This link joins a robot's upper arm to its forearm. Origin: elbow axis (y) at mid-width; x forward, z up. It swings between cheeks 140 mm apart.

- y = -65: gear output, 76 mm spigot, twelve M4 threads and two 5 mm pins on a 57 mm circle. The gear's 90 mm case ends at y = -69.
- y = 66: bearing stub, six M4 on 77 mm, bore 66 for cables.
- Front: hollow gear along x at z = 45. Its 84 mm flange seats at x = 88, its body is 64 mm, with twelve M3 on 74 mm. These end in a threaded ring on the flange's front.
- Motor plate against x = 34, M4 screws at y = ±31, z = ±9. The motor's tail and the cables leave rearward; a cap closes x = -11 with M3 at (y, z) = (±47, 90) and (±49, -52).
- Folded, it stops on two pads at y = ±65, on a line 26 degrees below x, 67 to 87 mm out.
- On top: an M12 x 1 lamp and, bent back, a 25 mm stop buffer at x = 88.5, z = 104. Also a 36 x 48 mm cover plate, 54 mm long over its screw ears, with M3 at x = 14 and 60, y = ±14, and four free M5 threads at x = 16 and 58, y = ±37.
- Inside, at (x, y, z): an M5 cable clip at (9.4, 44.5, 45), an M4 tie for the motor's plugs at (6, -44.5, 45) and an M4 earth terminal at (32, 45, 0).

Peak torque is 137 N m about y and 43 about x. Dusty, wiped daily. 400 a year.

Two crossing axes, a motor and a cable loop must share one stiff shell. I cast it in A356 round a sand core: a milled block would be mostly chips, and 400 a year does not carry a die. Side walls are 6 mm.

The ears form a drum 136 mm wide, so 2 mm stays free at each cheek, but only 1 mm at the gear's case, which stands out of the near one. The near ear has a 3 mm deep seat for the 76 mm spigot and a 9 mm web under the screws. The front barrel, 106 across, holds the forearm gear against a web machined to 12 mm. Two of that gear's twelve holes are opened to 6 mm, to take the heads of screws that hold the ring to the gear beforehand.

The back is open, so the motor goes in from behind on to two ledges. A rib under the barrel meets the folding stops, and a lug on its top the buffer. The top pad carries the lamp and a window into the shell, which the cover plate shuts. Seats are milled from 2 mm of stock; the outside is painted.

CAD program (FreeCAD, mm):

```python
"""Elbow housing."""

import FreeCAD as App
import Part
from FreeCAD import Vector
import math

ELBOW_OFFSET = 45
DRAFT = 1.1  # castings part on their middle plane, y = 0
LEAN = math.tan(math.radians(DRAFT))
STOCK = 2  # left on cast faces that are machined
LEAD_IN = 0.5
PITCH = {3: 0.5, 4: 0.7, 5: 0.8, 6: 1, 8: 1.25, 10: 1.5}
CLEAR = {3: 3.4, 4: 4.5, 5: 5.5, 6: 6.6, 10: 11}
HEAD = {3: 5.5, 4: 7, 5: 8.5, 6: 10, 10: 16}
POINT = 0.3  # a drill's point, in diameters
MARK_D, MARK_DEPTH = 2.5, 4  # reamed holes on both sides of each joint; they take the pins of a gauge at the axis' zero
EARTH_M, BOSS_D = 4, 13


class Holes:
    def __init__(self, plane, spots, d, depth, kind="drill", pitch=None):
        self.plane, self.spots, self.d, self.depth = plane, spots, d, depth
        self.kind, self.pitch = kind, pitch


class Bore:
    def __init__(self, plane, d, depth, fit=False):
        self.plane, self.d, self.depth, self.fit = plane, d, depth, fit


def plane_at(origin, x_dir, normal):
    """A placement whose x and z axes point as given."""
    x, z = Vector(*x_dir), Vector(*normal)
    return App.Placement(Vector(*origin), App.Rotation(x, z.cross(x), z, "ZXY"))


def near(y, x=0, z=0):
    return plane_at((x, y, z), (1, 0, 0), (0, -1, 0))


def far(y, x=0, z=0):
    return plane_at((x, y, z), (1, 0, 0), (0, 1, 0))


def top(z, x=0, y=0):
    return plane_at((x, y, z), (1, 0, 0), (0, 0, 1))


def front(x, y=0, z=0):
    return plane_at((x, y, z), (0, 1, 0), (1, 0, 0))


def rear(x, y=0, z=0):
    return plane_at((x, y, z), (0, -1, 0), (-1, 0, 0))


def spun(plane, angle):
    return plane * App.Placement(Vector(), App.Rotation(Vector(0, 0, 1), angle))


def shifted(plane, u=0, v=0, w=0):
    return plane * App.Placement(Vector(u, v, w), App.Rotation())


def placed(shape, plane):
    return shape.transformed(plane.toMatrix())


def polar(r, angle):
    return r * math.cos(math.radians(angle)), r * math.sin(math.radians(angle))


def rim_at(r, angle, y, x=0, z=0):
    """A plane that looks out from an axis along y."""
    u, v = polar(1, angle)
    return plane_at((x + r * u, y, z + r * v), (-v, 0, u), (u, 0, v))


def circle_of(pcd, count, start=0.5):
    return [polar(pcd / 2, (k + start) * 360 / count) for k in range(count)]


def corners(x, y):
    return [(x, y), (-x, y), (-x, -y), (x, -y)]


def paired(spots):
    return [(x, y * way) for x, y in spots for way in ((1, -1) if y else (1,))]


def marks(plane, spots=((0, 0),), air=1):
    """Zero marks in a curved face that lies about the plane."""
    return Holes(shifted(plane, w=air), list(spots), MARK_D, MARK_DEPTH + air, "gauge")


def small_tap(plane, depth=8.5):
    """For an earth terminal, or for the eye of a cable tie."""
    return Holes(plane, [(0, 0)], EARTH_M, depth, "tap")


def clip_tap(plane, m=5):
    return Holes(plane, [(0, 0)], m, 8, "tap")


GEAR_25_OUT_Z, GEAR_25_OUT_D, GEAR_25_OUT_PCD, GEAR_25_OUT_N, GEAR_25_DOWEL = 21, 76, 57, 12, 5
GEAR_17_OD, GEAR_17_PCD, GEAR_17_N, GEAR_17_BODY = 84, 74, 12, 64
BEARING_3_D = 85
STOP_W = 10


def output_dowels(pcd, d, plane, depth):
    """Two opposite dowels between the screws of a gear's output."""
    return Holes(plane, circle_of(pcd, 2, 0), d, depth, "ream")


SHELF_T = 14


def bolts_and_keepers(pcd, n):
    """Two opposite screws hold a ring to the gear on the bench, and their heads clock both in the casting; the other ten go through all three."""
    spots = circle_of(pcd, n)
    return [spot for k, spot in enumerate(spots) if k % (n // 2)], spots[::n // 2]


DRUM_Y = 68
STUB_3_BORE, STUB_3_PCD, STUB_3_N, STUB_3_M, STUB_3_Y = 66, 77, 6, 4, DRUM_Y - STOCK
LOBE_MARK = -60
CHEEK_Y = 70
SEAT_3 = -86
MOTOR_PLATE_4_T, MOTOR_PLATE_4_WIDTH, MOTOR_PLATE_4_SLOTS = 4, 74, corners(9, 31)
EAR_R, EAR_IN, ELBOW_REAR, ELBOW_FRONT, BARREL_R = 64, 59, -11, 94, 53
ELBOW_ROWS = [(ELBOW_REAR, 58, -50, 101, 22, 22), (4, 58, -50, 101, 24, 23), (30, 58, -47, 101, 32, 30), (60, 57, -32, 100, 42, 42), (86, 54, -9.5, 99.5, 51, 51)]
ELBOW_ROOM_ROWS = [(-30, 52, -55, 95, 19, 22), (0, 52, -55, 95, 20, 22), (28, 52, -46, 95, 26, 26), (54, 51, -30, 94, 35, 34), (74, 49, -13, 94, 43, 43)]
CAP_BOTTOM = -62
CAP_HUB_R = 36
CAP_TAPS = Holes(rear(ELBOW_REAR), [(y, z) for z, y in paired([(90, 47), (-52, 49)])], 3, 8, "tap")
SEAT_4, DECK_4, MOTOR_4_X = 88, ELBOW_ROOM_ROWS[-1][0], 30
OUTPUT_3, EAR_SEAT, EAR_SEAT_D, EAR_EYE = SEAT_3 + GEAR_25_OUT_Z, -56, 68, 44
FACE_Z, FACE_X, FACE_BOSS_D = 104, 37, 13
FACE_BOSSES = corners(21, 37)
ELBOW_PLATE_L = 36
ELBOW_PAD_L, ELBOW_PAD_W = 56, 52
LAMP_X, LAMP_M, LAMP_BOSS_D = -0.5, 12, 19
MARK_LUG_X, MARK_LUG_W = 76, 14  # the lug on the barrel, which carries the forearm axis' zero mark and meets the buffer
STOP_RIB = -26
STOP_RIB_R = 87
STOP_RIB_T = 13
ELBOW_CLIP = spun(rear(9.4, 44.5, ELBOW_OFFSET), -90)
ELBOW_PLUGS = small_tap(spun(rear(6, -44.5, ELBOW_OFFSET), 90))
ELBOW_NEAR_BORES = [Bore(near(-DRUM_Y), GEAR_25_OUT_D, DRUM_Y + OUTPUT_3, True), Bore(near(OUTPUT_3), EAR_EYE, EAR_SEAT - OUTPUT_3)]
EAR_HOLES = Holes(near(OUTPUT_3), circle_of(GEAR_25_OUT_PCD, GEAR_25_OUT_N), CLEAR[4], EAR_SEAT - OUTPUT_3 + 1)
EAR_DOWELS = output_dowels(GEAR_25_OUT_PCD, GEAR_25_DOWEL, EAR_HOLES.plane, EAR_HOLES.depth)
ELBOW_FAR_BORES = [Bore(far(STUB_3_Y + STOCK), BEARING_3_D + 2, STOCK), Bore(far(STUB_3_Y), STUB_3_BORE, 15)]
STUB_3_TAPS = Holes(far(STUB_3_Y), circle_of(STUB_3_PCD, STUB_3_N), STUB_3_M, 2.5 * STUB_3_M, "tap")
ELBOW_FRONT_BORES = [Bore(front(ELBOW_FRONT, 0, ELBOW_OFFSET), GEAR_17_OD + 2, ELBOW_FRONT - SEAT_4),
                     Bore(front(SEAT_4, 0, ELBOW_OFFSET), GEAR_17_BODY, SEAT_4 - DECK_4, True)]
GEAR_4_HOLES, KEEPER_4_HOLES = [Holes(ELBOW_FRONT_BORES[1].plane, spots, d, SEAT_4 - DECK_4 + 1)
                                for spots, d in zip(bolts_and_keepers(GEAR_17_PCD, GEAR_17_N), (CLEAR[3], HEAD[3] + 0.5))]
DECK_4_FACE = Bore(rear(DECK_4, 0, ELBOW_OFFSET), GEAR_17_PCD + 8, STOCK)  # under the heads of the gear's screws
LEDGE_X = MOTOR_4_X + MOTOR_PLATE_4_T
MOTOR_4_TAPS = Holes(rear(LEDGE_X), [(v, u) for u, v in MOTOR_PLATE_4_SLOTS], 4, 8, "tap")
FACE_TAPS = Holes(top(FACE_Z, FACE_X), FACE_BOSSES, 5, 6, "tap")
ELBOW_PLATE_SPOTS = corners(ELBOW_PLATE_L / 2 + 5, 14)
ELBOW_PLATE_TAPS = Holes(top(FACE_Z, FACE_X), ELBOW_PLATE_SPOTS, 3, 10, "tap")
LAMP_TAP = Holes(top(FACE_Z, LAMP_X), [(0, 0)], LAMP_M, 11, "tap", 1)
WINDOW_L, WINDOW_W, WINDOW_CORNER, WINDOW_DEPTH = 26, 30, 6, 12
EAR_MARK = marks(rim_at(EAR_R, LOBE_MARK, 4.5 - DRUM_Y))
BARREL_MARK = marks(top(FACE_Z, ELBOW_FRONT - 6), air=0)
ELBOW_EARTH = small_tap(spun(rear(LEDGE_X - STOCK, 45), 90))


def hole_shape(h):
    """One hole as its tools leave it. Threads are plain, at the major diameter."""
    pilot, deep = h.d, h.depth
    if h.kind == "tap":
        pitch = h.pitch or PITCH[h.d]
        pilot, deep = h.d - pitch, h.depth + 2 * pitch
    elif h.kind == "ream":
        pilot, deep = h.d - 0.2, h.depth + 1
    foot = [(pilot / 2, -h.depth), (pilot / 2, -deep)] if deep > h.depth else []
    points = [(0, 0), (h.d / 2, 0), (h.d / 2, -h.depth)] + foot + [(0, -deep - POINT * pilot), (0, 0)]
    profile = Part.Face(Part.makePolygon([Vector(r, 0, z) for r, z in points]))
    return profile.revolve(Vector(0, 0, 0), Vector(0, 0, 1), 360)


def drill(shape, *groups):
    for h in groups:
        hole = hole_shape(h)
        shape = shape.cut([placed(hole, shifted(h.plane, u, v)) for u, v in h.spots])
    return shape


def posts(plane, spots, d, length):
    """Round bosses that reach from the plane into the piece."""
    return [placed(Part.makeCylinder(d / 2, length, Vector(u, v, -length)), plane) for u, v in spots]


def bore(shape, *bores):
    """Round seats; those that fit have a lead-in."""
    for b in bores:
        shape = shape.cut(posts(shifted(b.plane, w=STOCK + 1), [(0, 0)], b.d, b.depth + STOCK + 1)[0])
        if b.fit:
            cone = Part.makeCone(b.d / 2 - LEAD_IN, b.d / 2 + LEAD_IN, 2 * LEAD_IN, Vector(0, 0, -2 * LEAD_IN))
            shape = shape.cut(placed(cone, b.plane))
    return shape


def core_for(b, deeper):
    """The core's share of a seat: smaller by the stock."""
    return posts(shifted(b.plane, w=30), [(0, 0)], b.d - 2 * STOCK, b.depth + deeper + 30)[0]


def corner_of(points, k):
    """The directions of a corner's two sides and of its bisector, and half its angle."""
    p = points[k]
    a = (points[k - 1] - p).normalize()
    b = (points[(k + 1) % len(points)] - p).normalize()
    return a, b, (a + b).normalize(), a.getAngle(b) / 2


def inset(points, d):
    """A convex outline moved in by d."""
    moved = []
    for k, p in enumerate(points):
        a, b, middle, half = corner_of(points, k)
        moved.append(p + middle * (d / math.sin(half)))
    return moved


def rounded(points, radii):
    """A closed outline with arcs in those corners that have a radius."""
    starts, ends, arcs = [], [], []
    for k, (p, r) in enumerate(zip(points, radii)):
        if r:
            a, b, middle, half = corner_of(points, k)
            start, end = p + a * (r / math.tan(half)), p + b * (r / math.tan(half))
            arcs.append(Part.Arc(start, p + middle * (r / math.sin(half) - r), end).toShape())
        else:
            start = end = p
            arcs.append(None)
        starts.append(start)
        ends.append(end)
    edges = []
    for k, arc in enumerate(arcs):
        edges.append(Part.LineSegment(ends[k - 1], starts[k]).toShape())
        if arc:
            edges.append(arc)
    return Part.Wire(edges)


def rounded_block(plane, length, width, corner, depth):
    """A block with round corners that reaches down from the plane."""
    points = [Vector(x, y, 0) for x, y in corners(length / 2, width / 2)]
    face = Part.Face(rounded(points, [corner] * 4))
    return placed(face.extrude(Vector(0, 0, -depth)), plane)


def slot_block(plane, end, d, depth):
    """A block with round ends, about the plane's origin and the end, that reaches down from the plane."""
    tip = Vector(end).normalize() * (d / 2)
    side = Vector(-tip.y, tip.x, 0)
    wire = Part.Wire([
        Part.LineSegment(side * -1, end - side).toShape(),
        Part.Arc(end - side, end + tip, end + side).toShape(),
        Part.LineSegment(end + side, side).toShape(),
        Part.Arc(side, tip * -1, side * -1).toShape(),
    ])
    return placed(Part.Face(wire).extrude(Vector(0, 0, -depth)), plane)


def drafted(points, half):
    """The outline drawn out to both sides of the parting, with draft."""
    wires = []
    for y in (-half, 0, half):
        ring = inset([Vector(x, y, z) for x, z in points], abs(y) * LEAN)
        wires.append(Part.makePolygon(ring + ring[:1]))
    return Part.makeLoft(wires, True, True)


def drum(r, half):
    """A drum about y, of radius r at its ends."""
    points = [(0, -half), (r, -half), (r + half * LEAN, 0), (r, half), (0, half), (0, -half)]
    profile = Part.Face(Part.makePolygon([Vector(x, y, 0) for x, y in points]))
    return profile.revolve(Vector(0, 0, 0), Vector(0, 1, 0), 360)


def elbow_section(x, half, bottom, high, top_r, bottom_r):
    """A rounded box whose top and bottom are crowned for draft."""
    crown = half * LEAN * 1.2
    points = [(half, high - crown), (0, high), (-half, high - crown), (-half, bottom + crown), (0, bottom), (half, bottom + crown)]
    return rounded([Vector(x, y, z) for y, z in points], [top_r, 0, top_r, bottom_r, 0, bottom_r])


def lofted(rows):
    return Part.makeLoft([elbow_section(*row) for row in rows], True, False, False, 8)


def mark_lug(start, end, bottom, high):
    return drafted([(start, bottom), (end, bottom), (end, high), (start, high)], MARK_LUG_W / 2)


def elbow_body():
    """The housing as the pattern draws it, with the whole drum."""
    body = lofted(ELBOW_ROWS)
    # the drum's seam lies inside the stop rib
    body = body.fuse(drum(EAR_R, DRUM_Y).rotated(Vector(0, 0, 0), Vector(0, 1, 0), -STOP_RIB - 10))
    barrel_x = ELBOW_ROWS[-1][0] - 1
    body = body.fuse(Part.makeCylinder(BARREL_R, ELBOW_FRONT + STOCK + 1 - barrel_x, Vector(barrel_x, 0, ELBOW_OFFSET), Vector(1, 0, 0)))
    body = body.fuse(mark_lug(MARK_LUG_X, ELBOW_FRONT + STOCK + 2, ELBOW_OFFSET, FACE_Z + STOCK))
    draft = (CHEEK_Y - STOP_W / 2) * LEAN
    rib = drafted([(EAR_R - 8, -draft), (STOP_RIB_R + draft, -draft), (STOP_RIB_R + draft, STOP_RIB_T), (EAR_R - 8, 2 * STOP_RIB_T)], DRUM_Y)
    body = body.fuse(rib.rotated(Vector(0, 0, 0), Vector(0, 1, 0), -STOP_RIB))
    return body.removeSplitter()


def elbow_outside():
    body = elbow_body()
    body = body.fuse(posts(shifted(FACE_TAPS.plane, w=STOCK), FACE_BOSSES, FACE_BOSS_D, 22))
    # pad of plate and lamp
    pad = rounded_block(top(FACE_Z + STOCK, FACE_X), ELBOW_PAD_L, ELBOW_PAD_W, 6, 14)
    pad = pad.fuse(slot_block(top(FACE_Z + STOCK, LAMP_X), Vector(LAMP_BOSS_D, 0, 0), LAMP_BOSS_D, 14)).removeSplitter()
    return body.fuse(pad).removeSplitter()


def elbow_room():
    # the cap stands between the ears
    room = Part.makeBox(75, 2 * EAR_IN, 200, Vector(ELBOW_REAR - 75, -EAR_IN, 20 - 100))
    # relief for the cap's gate mark
    room = room.fuse(Part.makeBox(2, 12, 7, Vector(ELBOW_REAR - 1, -6, CAP_BOTTOM - 3.5)))
    for plane in (near(-EAR_IN - 1), far(EAR_IN + 1)):
        room = room.cut(posts(plane, [(0, 0)], 2 * CAP_HUB_R, EAR_IN + 1 + EAR_SEAT + STOCK)[0])
    room = room.fuse(lofted(ELBOW_ROOM_ROWS))
    room = room.cut(posts(CAP_TAPS.plane, CAP_TAPS.spots, 13, 14))
    for way in (1, -1):
        room = room.cut(Part.makeBox(14, 34, 30, Vector(LEDGE_X - STOCK, way * 42 - 17, -15)))
    for plane in (ELBOW_CLIP, ELBOW_PLUGS.plane):
        room = room.cut(slot_block(plane, Vector(0, -10, 0), BOSS_D, SHELF_T))
    room = room.fuse(posts(near(EAR_SEAT + STOCK), [(0, 0)], EAR_SEAT_D - 1, 11)[0])
    room = room.fuse(core_for(ELBOW_NEAR_BORES[1], STOCK + 1))
    room = room.fuse(core_for(ELBOW_FAR_BORES[1], 6 + 1))
    room = room.fuse(core_for(ELBOW_FRONT_BORES[0], -STOCK))
    room = room.fuse(core_for(ELBOW_FRONT_BORES[1], 1))
    return room.removeSplitter()


elbow = elbow_outside().cut(elbow_room())
elbow = elbow.cut(Part.makeBox(100, 400, 400, Vector(ELBOW_FRONT, -200, -200)))
elbow = elbow.cut(Part.makeBox(400, 400, 100, Vector(-200, -200, FACE_Z)))
elbow = bore(elbow, *ELBOW_NEAR_BORES, *ELBOW_FAR_BORES, *ELBOW_FRONT_BORES)
elbow = elbow.cut(posts(near(EAR_SEAT), [(0, 0)], EAR_SEAT_D - 2, 4)[0])
elbow = elbow.cut(posts(DECK_4_FACE.plane, [(0, 0)], DECK_4_FACE.d, DECK_4_FACE.depth)[0])
elbow = elbow.cut(Part.makeBox(STOCK + 1, MOTOR_PLATE_4_WIDTH + 4, 32, Vector(LEDGE_X - STOCK - 1, -(MOTOR_PLATE_4_WIDTH + 4) / 2, -16)))
elbow = elbow.cut(rounded_block(top(FACE_Z + STOCK + 1, FACE_X), WINDOW_L, WINDOW_W, WINDOW_CORNER, WINDOW_DEPTH + STOCK + 1))
elbow = drill(elbow, EAR_HOLES, EAR_DOWELS, STUB_3_TAPS, GEAR_4_HOLES, KEEPER_4_HOLES, MOTOR_4_TAPS, CAP_TAPS, FACE_TAPS, ELBOW_PLATE_TAPS, LAMP_TAP, ELBOW_EARTH, EAR_MARK,
              BARREL_MARK, clip_tap(ELBOW_CLIP), ELBOW_PLUGS)

result = elbow.removeSplitter()
Part.show(result)
```
